Guide bush for the rod of an air cylinder, two per machine, 120 a year. The rod is hard-chromed, 39.95 mm across, and slides 424 mm at up to 0.11 m/s in normal work. The bush is pressed into an aluminium cap: the seat is 46.00 across and 40 deep, and ends on a shoulder with a 41 mm opening. Allow 1 kN of side load. The air is filtered but not oiled, and a wiper outside keeps dirt off. The operator balances a load by hand through this cylinder, so the rod must neither bind nor rattle.

A slow, lightly loaded slide against hard chrome suits phosphor bronze, turned from tube, as long as it is greased. It fills the seat's 40 mm, of which two grease grooves and the chamfers leave 33 mm to bear the load, so 1 kN spreads to 1,000/(40 × 33) = 0.8 MPa.

The outside is 46.06, an interference of 0.06 that holds it without a screw. Pressing closes the bore by about 0.05. It is therefore turned to 40.07 and ends at about 40.02, which leaves the rod 0.07 of play.

All four edges at the ends have a 0.5 mm chamfer: the outer ones start the press, the inner ones spare the chrome as the rod goes in.

A smooth bore has nowhere to keep grease, and the air brings no oil. The bush would run dry, drag on the rod and wear, as the softer of the two, until the rod rattles in it. The bore therefore has two ring grooves, 3 mm wide and 0.5 mm deep, centred 10 mm from either end. Their edges are deburred, and they are packed with pneumatic-cylinder grease before the rod goes in.

CAD program (CadQuery, mm):

```python
"""Rod bush."""

import cadquery as cq

PRESS, BUSH_PLAY = 0.06, 0.07  # a bush's bore closes in by 0.05 as it is pressed in
ROD_D = 40
ROD_BUSH_D = 46
ROD_BUSH_L = 40
GROOVE_AT, GROOVE_W, GROOVE_DEEP = 10, 3, 0.5  # grease grooves in the bore, from either end to their middle; edges deburred


def bush_blank(outside, bore, length, edge=0.5):
    return (
        cq.Workplane("XY")
        .circle(outside / 2)
        .circle(bore / 2)
        .extrude(length)
        .faces("<Z or >Z")
        .edges()
        .chamfer(edge)
    )


bush = bush_blank(ROD_BUSH_D + PRESS, ROD_D + BUSH_PLAY, ROD_BUSH_L)
for z in (GROOVE_AT, ROD_BUSH_L - GROOVE_AT):
    floor, low = ROD_D + BUSH_PLAY + 2 * GROOVE_DEEP, z - GROOVE_W / 2
    bush = bush.cut(cq.Workplane("XY").workplane(offset=low).circle(floor / 2).extrude(GROOVE_W))

result = bush
```
